- Fixes the lower front of a robot's plastic torso shell to its frame, with nothing to see from outside.
- Datum: the torso's axis, on top of the frame's floor plate.
- Shell: ABS, inner radius 197 mm, upright here.
- Floor plate: 6 mm thick, with an M4 thread at 188 mm radius.
- The screw is driven from above by a long key, which comes down between a circuit board and the shell.
- Room: 30 mm wide, from 175 mm radius to the shell, 15 mm high.
- Load: a 100 N tug on the shell, taken by one fixing.
- Indoors, some peroxide vapour. 400 a year.

A visible screw is ruled out, so the shell needs something on its inside to be screwed down by. A small ABS block, bonded on, does it: same plastic, strong glue joint, no mark on the painted side.

The bond sets the size. The block's front is cut to the shell's 197 mm radius, 24 mm wide, and it is 10 mm thick. That gives about 240 mm² of glue, so a 100 N tug makes 0.4 MPa. A thin tab would offer only an edge.

From the shell the block reaches 17 mm inward, to 180 mm radius. The 4.5 mm hole at 188 mm keeps almost 7 mm of plastic toward the shell and 6 mm behind. An M4x16 screw goes through the block and fills the floor's 6 mm of thread. The blocks are milled from 10 mm sheet, arc and hole in one clamping. A laser won't do: ABS this thick melts and chars, which spoils the face for the glue, and its fumes contain hydrogen cyanide.

The model, in FreeCAD:

```python
"""Foot lug. Its screw lies in front of the circuit board, so that a long key reaches it from above."""

import FreeCAD as App
import Part
from FreeCAD import Vector

WALL = 3  # of the torso shell
TORSO_R = 200
FOOT_LUG_R = 188
LUG_T = 10

CLEAR = {3: 3.4, 4: 4.5, 5: 5.5, 6: 6.6}  # ISO 273, medium
r = FOOT_LUG_R

tab = Part.makeBox(24, 38, LUG_T, Vector(-12, -r - 11 - 19, 0))
tab = tab.makeFillet(4, [e for e in tab.Edges if e.BoundBox.ZLength > LUG_T / 2])
tab = tab.common(Part.makeCylinder(TORSO_R - WALL, LUG_T))
tab = tab.cut(Part.makeCylinder(CLEAR[4] / 2, LUG_T, Vector(0, -r, 0)))

result = tab.removeSplitter()
Part.show(result)
```
